This part holds the magnet that keeps the grinder's service flap shut. It hangs under the lintel of the flap's opening, at mid-width.

Datums are the lintel's underside and the fascia's front face. The magnet has a base 12 mm across with an M4 thread. Its axis lies 20 mm below the lintel, and its base seats 44 mm behind the front, facing forward. It pulls with 25 N.

The closed flap is 20 mm deep and its top edge lies 2 mm below the lintel. It hinges forward about an axis 367 mm below the lintel and 10 mm behind the front. The lintel is 2 mm sheet, from 2 to 47 mm behind the front. It carries two M4 clinch nuts, 34 mm apart and 29 mm behind the front. A rack behind has a notch 80 mm wide and 47 mm deep from the lintel; its face is 49.5 mm behind the front.

Hands pass here whenever the flap is open, and whatever lies in the gap over the flap can be seen. One per machine, 40 a year.

An angle is all it takes: one leg screwed up against the lintel, the other hanging down behind the magnet. It is laser-cut from 1.5 mm 304 and bent once. Stainless needs no paint on the edge that shows, and tumbling takes the burrs off where hands pass. But it would leave square corners that can cut, and the lower two hang where a hand can strike them. So the laser cuts all four to a radius of 5 mm.

The gap over the flap sets the thickness. The upper leg runs forward to the fascia's face, so it lies above the closed flap. 1.5 mm leaves 0.5 mm, and the flap's rear edge rises only 0.14 mm as it opens. A 2 mm sheet would fill the gap and rub.

Two holes for M4 screws lie 34 mm apart and 29 mm behind the front. Their heads hang below the leg, but behind the flap's 20 mm depth.

The plate is 48 mm wide. The magnet's pull bends it most across these holes: 25 x 20 / (39 x 1.5² / 6) = 34 MPa, which is little for 304. The hanging leg ends 12 mm below the magnet's axis.

The part in build123d (millimetres):

```python
"""Catch plate. The origin lies on both datums at mid-width; y points up and z forward, so that FORE drills downward and UP drills forward."""

from build123d import *

UP = (0, 0, 1)
DOWN = (0, 0, -1)
RIGHT = (1, 0, 0)
BACK = (0, 1, 0)
FORE = (0, -1, 0)
SIDES = (-1, 1)
CUT = Mode.SUBTRACT
CLEAR = {3: 3.4, 4: 4.5, 5: 5.5, 6: 6.6, 8: 9, 12: 13.5}  # clearance holes
SKIN = 2
FLAPWAY_Z = (180, 565)
REVEAL_D = 47
STRIKE_T = 12
CATCH_BAR_T = 3
MAGNET_L = REVEAL_D - CATCH_BAR_T - SKIN - STRIKE_T
CATCH_W, CATCH_T, CATCH_R, FLAP_STRIKE_Z = 48, 1.5, 5, 545
CATCH_SCREWS = [(s * 17, -29) for s in SIDES]


def span(size, middle=0):
    return middle - size / 2, middle + size / 2


def at(point, way=UP):
    """A place whose z axis points along way."""
    return Plane(point, x_dir=UP if way[0] and way[1] else BACK if way[0] else RIGHT, z_dir=way).location


def rods(d, length, points, way=UP, mode=Mode.ADD):
    with Locations(*[at(p, way) for p in points]):
        Cylinder(d / 2, length, align=(Align.CENTER, Align.CENTER, Align.MIN), mode=mode)


def drill(d, depth, points, way=DOWN):
    rods(d, depth, points, way, CUT)


def prism(sketch, z, mode=Mode.ADD, plane=Plane.XY):
    """A sketch drawn out between two heights over a plane."""
    add([Solid.extrude(plane.offset(z[0]) * face, plane.z_dir * (z[1] - z[0])) for face in sketch.faces()], mode=mode)


def outline(*points):
    return Face(Wire.make_polygon(points))


def folded(t, *path):
    """Section of a sheet with square bends of inside radius t; the metal lies left of the path."""
    points = [Vector(*p) for p in path]
    ways = [(b - a).normalized() for a, b in zip(points, points[1:])]
    lefts = [Vector(), *(Vector(-w.Y, w.X) * t for w in ways), Vector()]
    others = [p + a + b for p, a, b in zip(points, lefts, lefts[1:])]
    face = outline(*points, *others[::-1])
    for k in range(1, len(points) - 1):
        outer, inner = (points[k], others[k]) if ways[k - 1].cross(ways[k]).Z > 0 else (others[k], points[k])
        for corner, r in ((inner, t), (outer, 2 * t)):
            face = face.fillet_2d(r, [face.vertices().sort_by_distance(corner)[0]])
    return face


back, drop = SKIN + STRIKE_T + MAGNET_L + CATCH_T, FLAPWAY_Z[1] - FLAP_STRIKE_Z
with BuildPart() as plate:  # its edge shows in the gap over the flap
    prism(folded(CATCH_T, (-drop - 12, -back), (0, -back), (0, 0)), span(CATCH_W), plane=Plane.YZ)
    fillet([e for e in plate.edges() if abs(e.length - CATCH_T) < 0.01], CATCH_R)  # the four corners, where hands pass
    drill(CLEAR[4], CATCH_T, [(x, 0, z) for x, z in CATCH_SCREWS], FORE)
    drill(CLEAR[4], CATCH_T, [(0, -drop, -back)], UP)

result = plate.part
```
